Wash water falls back into a tank through two lift-out baskets side by side. This part is a basket's floor with its two long rims; separate 2 mm plates close the short ends.

- Flow: half of 39 m³/h at 60 °C.
- Dirt that could block a 4 mm nozzle must stay in the basket.
- Two level ledges carry it, 50 mm wide, with 795 mm clear between them and 895 mm between the tank's end walls.
- Across, both baskets share 945 mm.
- It comes out by hand through an opening 898 mm wide.
- A bow handle stands in the middle, across the basket: two M6 threads 120 mm apart, feet 24 mm across.
- It must survive being clogged and full of water.
- Annual need: 20.

A person lifts this basket out full of dirt, so it should be light: 1 mm 304 sheet, laser-cut and folded up 24 mm along both long edges. At 862 mm long, or 866 with its end plates, it passes the opening with 16 mm to spare each side and still lies on both ledges. Two baskets of 469 mm would leave 7 mm of play across the tank. That is too much: nothing centres them, so it can all open up as one gap, and dirt that blocks a 4 mm nozzle falls past. Each basket is therefore 471 mm wide, which leaves 3 mm. The end plates' designer is asked to make those 471 mm wide too.

The floor has 160 slots of 170 × 1.5 mm, well under the 4 mm nozzle bore. They open 0.041 m², so 0.0054 m³/s passes at 0.13 m/s, and half of them may clog before the speed doubles.

Clogged and brim-full it holds 9.3 l, or 91 N. The basket, with its flat bar and end plates, adds 40 N of its own. Over the 795 mm span the rims then see about 35 MPa. The slots run lengthwise in four columns. The 30 mm band between the middle two has no slots under the handle's feet, but alone it is too weak for the lift. The full basket hangs on the feet with 131 N; each rim brings in half of that over 175 mm, or 11.5 N·m, and the band yields at 1 N·m. So a 304 flat bar of 30 × 5 mm lies on the band, under the handle's feet: from rim to rim, its ends eased by 2 mm to clear the bends, welded to both rims and held by the handle's screws, M6 × 16. It sees about 120 MPa at the screw holes.

The part in CadQuery (millimetres):

```python
"""Sieve. The floor and long rims of a basket, with the flat bar that carries its handle."""

import cadquery as cq

CLEAR = {3: 3.4, 4: 4.5, 5: 5.5, 6: 6.6, 8: 9, 10: 11, 12: 13.5, 14: 15.5, 16: 17.5, 20: 22}  # ISO 273, medium
BEND = 1.5  # inner bend radius, in sheet thicknesses
HANDLE_PITCH = 120
SIEVE = (862, 471)  # two leave 3 of play across the tank, less than a nozzle's bore
SIEVE_RIM = 24
SIEVE_THICK = 1
LIFT_BAR = (30, 5, 2)  # under the handle, welded to both rims: width, thickness, and how far its ends are eased to clear the bends


def trough(width, z0, radius):
    """A block as long as the sieve, up to the top of its rims, with its two long lower edges rounded."""
    return (
        cq.Workplane("XY", origin=(0, 0, z0))
        .box(SIEVE[0], width, SIEVE_RIM - z0, centered=(True, True, False))
        .edges("|X and <Z")
        .fillet(radius)
    )


inner = BEND * SIEVE_THICK
sieve = trough(SIEVE[1], 0, inner + SIEVE_THICK).cut(trough(SIEVE[1] - 2 * SIEVE_THICK, SIEVE_THICK, inner))

slots = cq.Workplane("XY").rarray(200, 10, 4, 40).rect(170, 1.5).extrude(SIEVE_THICK)
sieve = sieve.cut(slots)

wide, thick, ease = LIFT_BAR
half, low, top = SIEVE[1] / 2 - SIEVE_THICK, SIEVE_THICK, SIEVE_THICK + thick
bar = (
    cq.Workplane("YZ")
    .polyline([(ease - half, low), (half - ease, low), (half, low + ease), (half, top), (-half, top), (-half, low + ease)])
    .close()
    .extrude(wide / 2, both=True)
)
sieve = sieve.union(bar)

# for M6 x 16, from below
holes = (
    cq.Workplane("XY")
    .pushPoints([(0, HANDLE_PITCH / 2), (0, -HANDLE_PITCH / 2)])
    .circle(CLEAR[6] / 2)
    .extrude(top)
)
result = sieve.cut(holes)
```
